A right-angle gearmotor drives a cart's wheel axle through a jaw coupling, 40 mm across and 50 mm long. A housing must join the gearmotor to the frame and keep the two shafts in line. Lengths count inward from the frame plate's inner face, along the axle.

- The axle's bearing housing comes through the plate with a 55.94 mm spigot that reaches 33 mm in.
- Four M8 screws at ±25.5 by ±25.5 come through the plate, with 14 mm of thread to spare.
- The gearbox's face lies at 98. It has a 49.94 mm pilot, 3 mm long, and four M5 threads on a 70 mm circle at 45°.
- The shafts may be 0.1 mm out of line.
- Peak torque is 28 N m. The 3.3 kg gearmotor hangs free from the housing.
- The housing may reach 37 mm below the axis, for ground clearance.
- Sixty are needed each year.

Shaft alignment decides this part. The spigot's 56 mm seat and the 50 mm bore for the pilot are turned in one chucking, so they share an axis. Each fit has 0.06 mm of play across, so each end can sit 0.03 mm off and the shafts 0.06 in all.

The stock is 69.85 mm square 6061-T6 bar. Its flats reach 34.9 mm below the axis, inside the 37 allowed, while its corners hold the screws at both ends. The coupling turns in the 50 mm bore with 5 mm around it.

The plate's flange is 15 mm thick, with M8 threads right through for the 14 mm of screw. The gearbox's flange is 8 mm, with 5.5 mm holes. The two hole patterns nearly line up, so the key for the M5 screws passes through the M8 threads.

Between the flanges the body is 60 mm round. Its wall is 2 mm at the thinnest, over the spigot's seat, where 28 N m gives about 3 MPa of shear.

The model, in CadQuery:

```python
"""Coupling housing. One bore centres the gearbox's pilot and the bearing housing's spigot, and so holds the two shafts in line.
The key for the gearbox's screws passes through the tapped holes.
z = 0 is the frame plate's outer face, and z points outward to the wheel; the plate's inner face, from which the brief counts, lies at z = -7.94."""

import math
import cadquery as cq

SIDES = (-1, 1)
CLEAR = {3: 3.4, 4: 4.5, 5: 5.5, 6: 6.6, 8: 9, 10: 11}
DRIVE_T = 7.94
DRIVE_X = 224
HOUSING_D = 56
HOUSING_END = -41
FLANGE_D = 92
HOUSING_BOLTS = [(s * 25.5, t * 25.5) for s in SIDES for t in SIDES]
GEAR_X = 118
GEAR_PILOT = 50
GEAR_BOLTS = [(35 * math.cos(math.radians(a)), 35 * math.sin(math.radians(a))) for a in range(45, 360, 90)]
BELL_D, BELL_SQUARE, BELL_FLANGE_T, BELL_FOOT_D, BELL_FOOT_T = 60, 69.85, 15, 82, 8  # the coupling's housing
BELL_START, BELL_STEP, BELL_END = GEAR_X - DRIVE_X, HOUSING_END - 2, -DRIVE_T


def turned(profile):
    """The half section of a round piece, from (diameter, z) pairs."""
    return cq.Workplane("XZ").polyline([(d / 2, z) for d, z in profile]).close()


LEAD_IN = 0.8

c, waist = LEAD_IN, (BELL_START + BELL_FOOT_T, BELL_END - BELL_FLANGE_T)
profile = [(GEAR_PILOT + 2 * c, BELL_START), (BELL_FOOT_D, BELL_START), (BELL_FOOT_D, waist[0]), (BELL_D, waist[0]), (BELL_D, waist[1]), (FLANGE_D, waist[1]), (FLANGE_D, BELL_END),
           (HOUSING_D + 2 * c, BELL_END), (HOUSING_D, BELL_END - c), (HOUSING_D, BELL_STEP), (GEAR_PILOT, BELL_STEP), (GEAR_PILOT, BELL_START + c)]

square = cq.Workplane("XY").workplane(offset=BELL_START).rect(BELL_SQUARE, BELL_SQUARE).extrude(BELL_END - BELL_START)

# Tapped holes are drawn at their major diameter.
housing_holes = cq.Workplane("XY").workplane(offset=BELL_END).pushPoints(HOUSING_BOLTS).circle(8 / 2).extrude(-BELL_FLANGE_T)
gear_holes = cq.Workplane("XY").workplane(offset=BELL_START).pushPoints(GEAR_BOLTS).circle(CLEAR[5] / 2).extrude(BELL_FOOT_T)

result = (
    turned(profile)
    .revolve(360, (0, 0, 0), (0, 1, 0))
    .intersect(square)
    .cut(housing_holes)
    .cut(gear_holes)
)
```
